If a robot's elbow overruns, this part must halt it against the drive's peak of 137 N m, which is 2.7 kN at the 51 mm radius where it works. The drive must take the speed out before the touch: at its full 355 degrees a second, the robot's 7 kg load alone, 0.46 m from the joint axis, carries 28 J. It mounts from outside on an aluminium cheek 9 mm thick, through a 16.5 mm reamed hole at that radius, with M5 threads 52 mm out from the joint axis and 15 mm to either side; a neighbouring flange ends 41.8 mm from the axis. Beyond the cheek come a 3 mm gap and then the elbow, also aluminium, with a curved track 17 mm wide and 10 mm deep whose ends take the blow. A polyurethane sleeve, sold for an 8 mm finger with a bore 3% smaller so that it grips, 16 mm outside and 4.5 mm long, is to soften the touch. Quantity: 1,500 a year.

Soft contact first, then metal: that order sets the finger's steps. The sleeve sits on an 8 mm tip. Behind it is a 14 mm collar, 1 mm smaller in radius than the sleeve. Once the sleeve's 4 mm wall is squeezed by a quarter, the collar lands and carries the load.

The collar reaches 4 mm into the track, so the aluminium sees 2,700 / (14 × 4) = 48 MPa. A 16.46 mm neck fills the reamed hole and takes the side force, which leaves the two M5 screws to hold the part in and keep it from tipping. At the cheek's inner face the neck bends under 2.7 kN × 5 mm, about 31 MPa. None of this covers a runaway at full speed: even 2.7 kN over the sleeve's 1 mm of squeeze takes up only 2.7 J, so the drive has to brake first.

The 19 × 42 × 5 mm plate is offset outward to clear the flange. Plate and finger are milled in one piece from quenched and tempered 42CrMo4, then blackened.

The part in CadQuery (millimetres):

```python
"""J3 stop. z = 0 is the cheek's outer face, and the finger points up from it into the elbow's track.
The origin lies on the finger's axis, 51 from the joint's; x points away from the joint's axis."""

import cadquery as cq

LEAD = 0.5  # chamfer on the finger's tip
PLAY = 0.04  # off a spigot that centres in a seat
STOP_PLAY = 0.5  # round a sleeve in its track; the neck is as much larger than the sleeve

finger, sleeve, length = 8, 16, 5
collar = (14, 5)  # diameter, height
neck = 11
inner, outer, half = -8.7, 10.3, 21
t = 5
clear = 5.5  # M5 clearance
out, along = 1, 15  # screws: out from the finger, along the plate

sleeve_level = neck + collar[1]

plate = (
    cq.Workplane("XY", origin=(0, 0, -t))
    .moveTo((inner + outer) / 2, 0)
    .rect(outer - inner, 2 * half)
    .extrude(t)
)

spigot = (
    cq.Workplane("XY")
    .circle((sleeve + STOP_PLAY - PLAY) / 2)
    .extrude(neck)
    .faces(">Z")
    .workplane()
    .circle(collar[0] / 2)
    .extrude(collar[1])
    .faces(">Z")
    .workplane()
    .circle(finger / 2)
    .extrude(length)
    .faces(">Z")
    .edges()
    .chamfer(LEAD)
)

screws = (
    cq.Workplane("XY", origin=(0, 0, -t))
    .pushPoints([(out, -along), (out, along)])
    .circle(clear / 2)
    .extrude(t)
)

result = plate.union(spigot).cut(screws)
```
